Aft end frame of an 8 kg underwater vehicle, 1,000 a year. It meets salt water, sun and quay walls. Datum: hull axis; x sideways, y up, z aft from the plane of the rod bosses' forward ends, 224 mm behind the vehicle's middle.

It must hold or clear:
- Four thrusters, mirrored about both axes, 14 N each. Ducts are 80 mm across, mouth centre (81.5, 66.5, 26), axis pointing aft, 41° outward in y and 30° toward the middle. Ear seats: (118, 85, −13), (42.5, 54.5, 0), (62.3, 12, 14)
- Four 8 mm rods at (±31.5, ±60), ending at z 5, with M4 end threads
- Four 10 mm rails at (±137, ±60), ending at z 11.5, with M4 cross threads at z 7.5
- A 116 mm battery sliding out along the axis, and its dovetail runner: 16.4 wide at y −65, 19° flanks, ending at z 27.8. The battery's 10 mm shoes must find the runner
- The battery's latch: two barbs 5.4 wide at x ±5, catching at z 56.5, y −65; a lever needs catches at x ±14, z 31 to 35.5, up to y 74.5

So many seats at odd angles in one piece call for a moulding. ASA bears sun and salt water. The skin is 2.5 mm thick, with a turned-back rim and ribs about 1.4 mm thick against knocks.

Each duct passes through its own slanted opening with about 0.5 mm to spare at its widest, and its ears screw to bosses behind the skin. Rods sit 5 mm deep in sockets, with a 3 mm web under each screw head. The rails' cross holes are drilled after moulding.

A collar round the axis leaves the battery about 0.8 mm all round at its mouth. Below it, two leaning ribs hold the runner's flanks. A funnel narrows from 20.6 to 10.4 mm and leads the shoes in.

A lip behind the collar has two windows for the barbs. Their far edges are undercut, so a pull draws the barbs in. Two posts on the collar take the lever. Windows and posts need slides in the mould.

The model, in build123d:

```python
"""Rear frame, in the brief's coordinates.
Only ROD_END, RAIL_END, RAIL_SCREW_Z, MOUTH and EARS count z from the vehicle's middle, which makes them larger by FRAME_Z."""

import functools
from math import atan2, cos, degrees, exp, radians, sin, tan
from build123d import *

SIDES = (1, -1)
QUARTERS = [(sx, sy) for sx in SIDES for sy in SIDES]
ROD_X, ROD_Y, ROD_D, ROD_END = 31.5, 60, 8, 229
RAIL_X, RAIL_Y, RAIL_D, RAIL_END = 137, 60, 10, 235.5
RAIL_SCREW_Z = 231.5
MOUTH = (81.5, 66.5, 250)  # centre of the mouth of the upper duct on the +x side, z from the vehicle's middle
RISE, TOE = 41, 30  # slant of the thruster axes
DRAFT = 1


def lean(depth, angle=DRAFT):
    """What a drafted face moves sideways over a depth."""
    return depth * tan(radians(angle))


def outline(corners, plane=Plane.XY):
    """A closed sketch through corners; a third number is the radius of the arc that leads there, + for clockwise."""
    with BuildSketch(plane) as sketch:
        with BuildLine():
            for a, b in zip(corners, [*corners[1:], corners[0]]):
                if len(b) > 2:
                    RadiusArc(a[:2], b[:2], b[2])
                else:
                    Line(a[:2], b[:2])
        make_face()
    return sketch.sketch


def section(corners):
    """Half the section of a round piece, to be revolved about z."""
    return outline(corners, Plane.XZ)


def turned(outside, inside=None):
    """The section between an outside and an inside that both run toward +z; without an inside it is solid."""
    inside = inside or [(0, outside[0][1]), (0, outside[-1][1])]
    back = [(*a[:2], *(-r for r in b[2:])) for a, b in zip(inside, [*inside[1:], ()])]
    return section([*outside, *back[::-1]])


def peg(at, d, length, way=(0, 0, 1), draft=0):
    """A round body from a point along a direction, for a hole or a boss; draft narrows it on the way."""
    plane = Plane(at, z_dir=way)
    return Solid.make_cone(d / 2, d / 2 - lean(length, draft), length, plane) if draft else Solid.make_cylinder(d / 2, length, plane)


def hole(at, way, d, depth, **more):
    """A drilled hole; tap, tap_depth and countersink as a jig drills them."""
    return dict(at=tuple(at), along=tuple(way), d=d, depth=depth, **more)


def bores(holes):
    """The rooms that a list of holes takes; a thread is plain, at its major diameter."""
    rooms = []
    for h in holes:
        start, r = Plane(h["at"], z_dir=h["along"]), h.get("ream", h["d"]) / 2
        mouth = h.get("countersink", h.get("tap", 2 * r)) / 2
        corners = [(0, -0.5), (mouth, -0.5)]
        if "countersink" in h:
            corners += [(mouth, 0), (h.get("tap", 2 * r) / 2, mouth - h.get("tap", 2 * r) / 2)]
        if "tap" in h:
            corners += [(h["tap"] / 2, h["tap_depth"]), (r, h["tap_depth"])]
        if h["depth"] > h.get("tap_depth", 0):
            corners.append((r, h["depth"]))
        rooms.append(start * Solid.revolve(section([*corners, (0, h["depth"])]).face(), 360, Axis.Z))
    return rooms


STRUT_TURN = 20
EARS = [(118, 85, 211), (42.5, 54.5, 224), (62.3, 12, 238)]  # the ears' seats on the frame, z from the vehicle's middle


def thruster_plane(sx=1, sy=1, sz=1):
    """Thruster coordinates at a corner of the hull."""
    axis = Vector(-sx * cos(radians(RISE)) * sin(radians(TOE)), sy * sin(radians(RISE)), sz * cos(radians(RISE)) * cos(radians(TOE)))
    return Plane((sx * MOUTH[0], sy * MOUTH[1], sz * MOUTH[2]), x_dir=Vector(0, sy, 0).cross(axis).rotate(Axis((0, 0, 0), axis), sx * sy * sz * STRUT_TURN), z_dir=axis)


FRAME_Z, FRAME_WALL, FRAME_DEPTH, FRAME_EDGE = 224, 2.5, 10.5, 2
CROWN, SWEEP_R = 53, 350  # height of the skin on the axis, and its radius across the hull
CURL, CURL_Y = 34, 92  # how far the wings have curled back at that height
NECK, NECK_X, NECK_Y = 43, 73, 51  # how far the skin falls above and below the collar, and to where
WING = [(123, 0), (125, 11.5), (132.5, 22.5), (141.5, 35.5), (145.5, 49), (144, 64), (140, 77), (132, 86.5), (120.5, 92.5), (103, 97.3), (83, 96.9), (65.5, 90), (52, 78.5), (43, 67),
        (38, 58.5), (30, 54.5), (18, 57.5), (0, 60)]
WINDOW = [(73, 0), (70.5, 18.5), (95, 13), (115.5, 15.5), (111.5, 0)]  # middle, corner, middle, corner, middle
WINDOW_DEPTH, WINDOW_BEVEL, WINDOW_CORNER = 5.5, 14, 1.5
ROD_BOSS_D = 12.4
ROD_BOSS_TOP = 15
ROD_SCREW_SEAT = 8
DUCT_HOLE_D, DUCT_HOLE_FROM = 81.5, -56
RAIL_PAD_Z = RAIL_SCREW_Z - FRAME_Z - 1
RAIL_SOCKET_Z, RAIL_PAD_X, EAR_BOSS_D, EAR_PILOT = 2, 145.2, 6.2, 2.5
EAR_PILOT_DEPTHS = (15, 8, 27.5)
COLLAR_R, COLLAR_TOP, COLLAR_BORE_R = 62.8, 40, 58.5
POST_X, POST_W, POST_Z, POST_T, POST_TOP = 14, 7, 31, 4.5, 74.5
HOOD_Y, LIP_END, LIP_W, LIP_T, LIP_TOP, CHEEK_T = -68, 62, 25, 2.2, -65.15, 2.2
LIP_WINDOW, CATCH_ANGLE = (5, 49.5, 56.5, 6.5), 55  # window: x, from, to, width; its far edge is undercut, so that a pull draws the barb in
RUNNER_FOOT = -65
RUNNER_W = 16.4
RUNNER_WAY = 10.4
RUNNER_LEAN = 19
RUNNER_STOP = 28
RIBS = [(127, 16, -35), (137, 29, -35), (144, 44, -10), (140, 75, 25), (132, 87, 50), (110, 96, 80)]  # foot on the rim, direction
RIB_T, RIB_LENGTH = 1.2, 7


def skin(x, y):
    """Height of a frame's outer face: two swept wings, which fall away above and below the collar."""
    wing = CROWN - x * x / (2 * SWEEP_R) - CURL * (abs(y) / CURL_Y) ** 3.3
    brow, softness = NECK_Y + 5 * exp(-((x / 22) ** 2)), 8 - 3 * exp(-((x / 35) ** 2))
    return wing - NECK * exp(-((x / NECK_X) ** 4)) / (1 + exp((brow - abs(y)) / softness))


def rim(x, y):
    """Height of the edge of a frame's rim; between the rod bosses it is level."""
    level = exp(-((x / 47) ** 6))
    return (1 - level) * (skin(x, y) - FRAME_DEPTH)


@functools.cache
def under(height, inset=0, size=0):
    """All that lies behind a face of a frame, or behind its parallel further in."""
    def point(x, y):
        normal = Vector(height(x - 0.1, y) - height(x + 0.1, y), height(x, y - 0.1) - height(x, y + 0.1), 0.2).normalized()
        return Vector(x, y, height(x, y)) - normal * inset
    half_x, half_y = 156 + size, 106 + size
    rows = [[point(half_x * i / 22, half_y * j / 20) for j in range(-20, 21)] for i in range(-22, 23)]
    return Solid.extrude(Face.make_surface_from_array_of_points(rows, tol=0.08, min_deg=3, max_deg=3), (0, 0, -170))


def in_arcs(spot, count, steps):
    """A closed smooth wire through spot(t), in several arcs."""
    way = lambda t: (spot(t + 1e-4) - spot(t - 1e-4)) * (5e3 / count)
    return Wire([Edge.make_spline([spot((k + i / steps) / count) for i in range(steps + 1)], [way(k / count), way((k + 1) / count)], parameters=[i / steps for i in range(steps + 1)], scale=False) for k in range(count)])


@functools.cache
def butterfly(inset=0):
    """A frame's outline, carried along the hull with draft."""
    half = WING + [(-x, y) for x, y in WING[-2::-1]]
    curve = Edge.make_spline([Vector(*p) for p in half + [(x, -y) for x, y in half[-2:0:-1]]], periodic=True)
    ring = lambda z: in_arcs(lambda t: curve @ (t % 1) + Vector(0, 0, 1).cross(curve % (t % 1)) * (inset + lean(z, 0.7)) + Vector(0, 0, z), 12, 12)
    return Solid.make_loft([ring(-45), ring(65)], ruled=True)


@functools.cache
def window(side, grow=0, depth=WINDOW_DEPTH + 2, bevel=WINDOW_BEVEL):
    """The four-cornered opening between two ducts, from a depth under the skin outward."""
    inner, a, top, b, outer = WINDOW
    slope = (skin(*b) - skin(*a)) / (b[0] - a[0])
    low = lambda p: (p[0], -p[1])
    def ring(rise):
        with BuildSketch() as sketch:
            with BuildLine():
                for arc in ((low(a), inner, a), (a, top, b), (b, outer, low(b)), (low(b), low(top), low(a))):
                    ThreePointArc(*arc)
            make_face()
            offset(amount=WINDOW_CORNER + grow + lean(rise + WINDOW_DEPTH, bevel))
        arcs = [[Vector(side * p.X, p.Y, skin(*a) + slope * (p.X - a[0]) + rise) for p in (e @ 0, e @ 0.5, e @ 1)] for e in sketch.edges()]
        return Wire([Edge.make_three_point_arc(*arc) for arc in sorted(arcs, key=lambda arc: atan2(arc[1].Y, abs(arc[1].X) - top[0]) % 6.2)])
    return Solid.make_loft([ring(-depth), ring(4)], ruled=True)


def duct_holes():
    return [Pos(0, 0, -FRAME_Z) * thruster_plane(sx, sy).location * peg((0, 0, DUCT_HOLE_FROM), DUCT_HOLE_D - 2 * lean(-DUCT_HOLE_FROM, 0.6), 150, draft=-0.6) for sx, sy in QUARTERS]


def frame_holes():
    """The cross screws into the rails."""
    return [hole((sx * RAIL_PAD_X, sy * RAIL_Y, RAIL_SCREW_Z - FRAME_Z), (-sx, 0, 0), 4.3, 5.5) for sx, sy in QUARTERS]


def rod_holes():
    """The recesses for the rods' screws."""
    return [peg((sx * ROD_X, sy * ROD_Y, ROD_SCREW_SEAT), 8.1, 32, draft=-DRAFT) for sx, sy in QUARTERS]


def frame_shell(outside=(), keep=()):
    """Skin, rim, windows, ribs, and the bosses for rods, rails and ducts, with the bodies in outside added; those in keep are not hollowed."""
    with BuildPart() as frame:
        add(butterfly() & under(skin))
        fillet(frame.faces().sort_by(Axis.Z)[-1].edges(), FRAME_EDGE)
        with BuildSketch(Plane.XY.offset(-20)):
            with Locations(*((sx * ROD_X, sy * (ROD_Y - 4)) for sx, sy in QUARTERS)):
                SlotCenterToCenter(8, ROD_BOSS_D + 2 * lean(20), rotation=90)
        extrude(amount=20 + ROD_BOSS_TOP, taper=DRAFT)
        for body in outside:
            add(body)
        with BuildSketch(Plane((RAIL_PAD_X - lean(2, 0.7), 0, RAIL_PAD_Z), x_dir=(0, 1, 0), z_dir=(1, 0, lean(1, 0.7)))):
            with GridLocations(2 * RAIL_Y, 0, 2, 1):
                RectangleRounded(11, 11, 3.5)
        pads = extrude(amount=-4.5)
        mirror(pads, Plane.YZ)
        add(under(rim, 0, 3), mode=Mode.SUBTRACT)
        solid = [window(side, FRAME_WALL, WINDOW_DEPTH, 2) for side in SIDES]
        bosses, sockets = [], []
        for sx, sy in QUARTERS:
            solid.append(peg((sx * ROD_X, sy * ROD_Y, -8), ROD_BOSS_D - 0.8, 48, draft=-DRAFT))
            for x, y, angle in RIBS:
                blade = outline([(-RIB_T / 2, -18), (RIB_T / 2, -18), (RIB_T / 2 + 0.3, 14), (-RIB_T / 2 - 0.3, 14)], Plane.YZ)
                way = degrees(atan2(sy * sin(radians(angle)), sx * cos(radians(angle))))
                solid.append(Pos(sx * x, sy * y, skin(x, y)) * Rot(0, 0, way) * Solid.extrude(blade.face(), (-RIB_LENGTH, 0, 0)))
            for (x, y, z), depth in zip(EARS, EAR_PILOT_DEPTHS):
                bosses.append(peg((sx * x, sy * y, z - FRAME_Z), EAR_BOSS_D, 45, draft=-0.6))
                sockets.append(peg((sx * x, sy * y, z - FRAME_Z), EAR_PILOT, depth, draft=0.6))
            bosses.append(peg((sx * RAIL_X, sy * RAIL_Y, RAIL_SOCKET_Z), RAIL_D + 3.8, 25, draft=-0.6))
            sockets.append(peg((sx * RAIL_X, sy * RAIL_Y, RAIL_END - FRAME_Z), RAIL_D + 0.15, 14, (0, 0, -1), -0.6))
            sockets.append(peg((sx * (RAIL_X - 1), sy * RAIL_Y, RAIL_END - FRAME_Z), RAIL_D - 3, 2.6, draft=10))
            sockets.append(peg((sx * ROD_X, sy * ROD_Y, ROD_END - FRAME_Z), ROD_D + 0.15, 9, (0, 0, -1), -DRAFT))
            sockets.append(peg((sx * ROD_X, sy * ROD_Y, 2), 4.4, 8))
        add((butterfly(FRAME_WALL) & under(skin, FRAME_WALL)).cut(*solid, *keep), mode=Mode.SUBTRACT)
        add([boss & under(skin, FRAME_WALL / 2) for boss in bosses])
        add([*sockets, *rod_holes(), *(window(side) for side in SIDES)], mode=Mode.SUBTRACT)
    return frame.part


def hood(inset=0):
    """The channel under the rear frame's collar, for the battery's runner."""
    def ring(z):
        e = inset + lean(z, 0.7)
        return outline([(-24 + 1.3 * e, -52), (-13 + 0.6 * e, HOOD_Y + e), (13 - 0.6 * e, HOOD_Y + e), (24 - 1.3 * e, -52)], Plane.XY.offset(z)).face().outer_wire()
    return Solid.make_loft([ring(-10), ring(COLLAR_TOP + (25 if inset else -0.5))], ruled=True)


def battery_way(grow=0):
    return peg((0, 0, 55), 2 * (COLLAR_BORE_R + grow), 70, (0, 0, -1), -DRAFT)


def runner_flank(y, play=0):
    """A point on the runner's outer flank, or so much beside it."""
    return RUNNER_W / 2 + play - lean(y - RUNNER_FOOT, RUNNER_LEAN), y


def catch_edge(y):
    """The station of the undercut edge of the lip's windows at a height."""
    return LIP_WINDOW[2] + lean(LIP_TOP - y, CATCH_ANGLE)


def lip_windows():
    x, near, _, width = LIP_WINDOW
    top = LIP_TOP + 0.6
    with BuildPart() as windows:
        for sx in SIDES:
            extrude(outline([(HOOD_Y, near - 0.1), (top, near), (top, catch_edge(top)), (HOOD_Y, catch_edge(HOOD_Y))], Plane.YZ.offset(sx * x)), amount=width / 2, both=True)
    return windows.part


def funnel(grow=0):
    """Leads the battery's shoes from between the lip's cheeks into the runner."""
    narrow, wide = RUNNER_WAY / 2 + grow, LIP_W / 2 - CHEEK_T + grow
    corners = [(narrow, RUNNER_STOP), (wide, COLLAR_TOP - 0.5), (-wide, COLLAR_TOP - 0.5), (-narrow, RUNNER_STOP)]
    return Solid.extrude(outline(corners, Plane.XZ.offset(56)).face(), (0, -12, 0))


def runner_ribs():
    """Two ribs that lean over the runner's flanks, and the funnel's walls, which stop its end."""
    def ring(sx, z):
        gap = 0.15 + lean(RUNNER_STOP - z, 0.6)
        corners = [runner_flank(y, play) for y, play in ((HOOD_Y + 1, gap), (HOOD_Y + 1, 2.3 - gap), (-56, 2.3 - gap), (-56, gap))]
        return outline([(sx * x, y) for x, y in corners], Plane.XY.offset(z)).face().outer_wire()
    ribs = [Solid.make_loft([ring(sx, -12), ring(sx, RUNNER_STOP + 5)], ruled=True) for sx in SIDES]
    return (funnel(3.3).fuse(*ribs) - funnel()).solids()


def rear_frame_moulding():
    collar = peg((0, 0, -10), 2 * (COLLAR_R + lean(10, 2)), COLLAR_TOP + 10, draft=2)
    with BuildPart() as frame:
        add(frame_shell([collar, hood()], [peg((0, 0, -10), 2 * COLLAR_BORE_R + 5.4, 70, draft=-0.6)]))
        with BuildSketch(Plane.XY.offset(COLLAR_TOP - 2)):
            with Locations((0, LIP_TOP - LIP_T / 2)):
                Rectangle(LIP_W - CHEEK_T, LIP_T)
        extrude(amount=LIP_END - COLLAR_TOP + 2, taper=0.6)
        add(lip_windows(), mode=Mode.SUBTRACT)
        with BuildSketch(Plane.ZX.offset(COLLAR_BORE_R - 1)):
            with Locations(*((POST_Z + POST_T / 2, sx * POST_X) for sx in SIDES)):
                Rectangle(POST_T, POST_W)
        extrude(amount=POST_TOP - COLLAR_BORE_R + 1, taper=0.6)
        add([battery_way(), hood(FRAME_WALL).cut(*runner_ribs())], mode=Mode.SUBTRACT)
        for sx in SIDES:
            cheek = lambda z, top, e: outline([(sx * x, y) for x, y in ((LIP_W / 2 - CHEEK_T + e, LIP_TOP - LIP_T + e), (LIP_W / 2 - e, LIP_TOP - LIP_T + e), (LIP_W / 2 - e, top), (LIP_W / 2 - CHEEK_T + e, top))], Plane.XY.offset(z))
            loft([cheek(COLLAR_TOP - 2, -59.5, 0), cheek(LIP_END, -62.5, lean(LIP_END - COLLAR_TOP + 2, 0.6))], ruled=True)
        add(duct_holes(), mode=Mode.SUBTRACT)
    return frame.part


def round_part(outside, inside=None):
    with BuildPart() as part:
        revolve(turned(outside, inside), Axis.Z)
    return part.part


def ring(bore, outside, height, z=0):
    return round_part([(outside / 2, z), (outside / 2, z + height)], [(bore / 2, z), (bore / 2, z + height)])


with BuildPart() as frame:
    add(rear_frame_moulding())
    add(bores(frame_holes()), mode=Mode.SUBTRACT)

result = frame.part
```
